- Two of these, identical and in series, sit between a toy's motor pinion and its output gear. Together the train must reduce 80 to 1.
- Motor pinion: module 0.4, 8 teeth, shift +0.3, 8.8 mm from the first spindle.
- Second spindle: 9.0 mm from the first.
- Output gear: module 0.4, 40 teeth, shift -0.3, 9.8 mm from the second spindle.
- Spindles: fixed steel, 1 mm across. End stops are 5.4 mm apart or slightly more; the second pair sits 2.6 mm further from the motor pinion's end.
- From the stop on the input side, the motor pinion covers 0 to 2.3 mm at the first gear, and the output gear 2.8 to 4.8 mm at the second.
- Speeds: about 2,000 and 500 rpm. Tooth force at stall: 2.8 N at the output gear.
- Dry and unserviced; 200,000 a year.

With 8 teeth before the pair and 40 after it, a wheel of 36 and a pinion of 9 give 36/8 x 36/9 x 40/9 = 80. They also suit all three centre distances, so one moulding does both jobs.

Acetal runs dry on steel, and injection moulding forms both sets of teeth at once. The pinion is shifted by +0.3 to reduce the undercut that 9 teeth would suffer, and the wheel by -0.3 to keep the centres. About 0.8 mm of material remains between the pinion's roots and the bore.

The wheel is 1.6 mm wide. The pinion is 3.2 mm long, so it covers the output gear's full 2 mm at both ends of its own float. At 4.8 mm overall, the piece keeps at least 0.6 mm of end play. Its 1.12 mm bore turns freely on the spindle. The gate sits on the wheel's flat face, clear of teeth and bore.

The model, in build123d:

```python
"""Cluster gear."""

from math import acos, cos, degrees, pi, radians, sin, tan
from build123d import *

SIDE = Plane.YZ


def polar(centre, radius, angle):
    return centre[0] + radius * cos(radians(angle)), centre[1] + radius * sin(radians(angle))


CLUSTER_WHEEL = (0.4, 36, -0.3, 1.05)
CLUSTER_PINION = (0.4, 9, 0.3, 0.9)
PRESSURE_ANGLE, DEDENDUM, BACKLASH = radians(20), 1.35, 0.12  # the last two in modules
SPINDLE_D = 1
GEAR_FACE = 1.6
CLUSTER_L = 4.8


def bore(d, mouth, end, lead=0.2):
    """Steps of a bore with a lead-in at its mouth."""
    return [(d + 2 * lead, mouth), (d, mouth + lead * (1 if end > mouth else -1)), (d, end)]


def turn(plane, at, steps, mode=Mode.ADD):
    """Revolves steps (diameter, height) about the plane's normal through at."""
    half = [(0, steps[0][1]), *steps, (0, steps[-1][1])]
    section = Face(Wire.make_polygon([plane.from_local_coords((at[0], at[1] - d / 2, height)) for d, height in half]))
    revolve(section, Axis(plane.from_local_coords(tuple(at)), plane.z_dir), mode=mode)


def prism(plane, sketch, start, end, mode=Mode.ADD):
    extrude(plane.offset(start) * sketch, end - start, dir=plane.z_dir, mode=mode)


def tip_radius(gear):
    return gear[0] * (gear[1] / 2 + gear[2] + gear[3])


def teeth(gear):
    """An involute gear's outline, with a tooth on the sketch's first axis."""
    module, count, shift, _ = gear
    base, tip, root = module * count / 2 * cos(PRESSURE_ANGLE), tip_radius(gear), module * (count / 2 + shift - DEDENDUM)
    foot, o = max(base, root), (0, 0)

    def half(r):
        lean = acos(min(base / r, 1))
        return degrees((pi / 2 + 2 * shift * tan(PRESSURE_ANGLE) - BACKLASH) / count + tan(PRESSURE_ANGLE) - PRESSURE_ANGLE - tan(lean) + lean)

    edges = []
    for k in range(count):
        at = 360 * k / count
        for hand in (-1, 1):
            edges.append(Edge.make_three_point_arc(*(polar(o, r, at + hand * half(r)) for r in (foot, (foot + tip) / 2, tip))))
            if root < foot:
                edges.append(Edge.make_line(*(polar(o, r, at + hand * half(foot)) for r in (root, foot))))
        edges.append(Edge.make_line(*(polar(o, tip, at + hand * half(tip)) for hand in (-1, 1))))
        edges.append(Edge.make_line(polar(o, root, at + half(foot)), polar(o, root, at + 360 / count - half(foot))))
    return Face(Wire(edges))


O = (0, 0)
CUT = Mode.SUBTRACT

with BuildPart() as gear:
    prism(SIDE, teeth(CLUSTER_WHEEL), -GEAR_FACE, 0)
    prism(SIDE, teeth(CLUSTER_PINION), -CLUSTER_L, -GEAR_FACE)
    turn(SIDE, O, bore(SPINDLE_D + 0.12, 0, -CLUSTER_L, 0.1), CUT)

result = gear.part
```
